On the foot of a jack's ram, a ring has to guide the ram in its 60 mm cylinder bore and pass on the thrust of the seal below it. It sits on a 39.92 mm spigot, against a shoulder 51.92 mm across. Oil at 69 MPa pushes the seal, and so this ring, upward over the annulus between spigot and bore. At full stroke its upper face meets a fixed nut, and the cylinder's full bore ends 3 mm below that face. Each millimetre of its length costs a millimetre of stroke, so 16 mm is the most we can give it. It slides in hydraulic oil. 50,000 are needed each year.

The ring slides on steel and carries thrust in compression, which is what cast iron does well. I turn it from tube stock, with bore and outside in one chucking so that they run true.

The outside is 59.92 mm, for 0.08 mm of play in the bore, and the inside is 40 mm. The thrust is 69.3 MPa on 1,576 mm², or 109 kN. It reaches the ram's shoulder over the ring between 42 and 51.92 mm, 732 mm², at 149 MPa, a modest compression for cast iron.

I make it 13.85 mm long. At full stroke 10.85 mm of that still bears on the bore; a 10 mm ring would keep only 7 mm. A chamfer at the upper end of the hole clears the corner of the ram's shoulder.

The part in FreeCAD (millimetres):

```python
"""Guide bushing."""

import FreeCAD as App
import Part
from FreeCAD import Vector

BORE = 60
PLAY = 0.08
SPIGOT_D = 40  # the ring's hole; the spigot itself is 39.92
BUSHING_H = 13.85


def section(*points):
    """Half the section of a round piece, from (diameter, z) points."""
    corners = [Vector(d / 2, 0, z) for d, z in points]
    return Part.Face(Part.makePolygon(corners + corners[:1]))


d = BORE - PLAY
bushing = section(
    (SPIGOT_D, 0),
    (d, 0),
    (d, BUSHING_H - 0.5),
    (d - 1, BUSHING_H),
    (SPIGOT_D + 2, BUSHING_H),
    (SPIGOT_D, BUSHING_H - 1),
).revolve(Vector(0, 0, 0), Vector(0, 0, 1), 360)

result = bushing
Part.show(result)
```
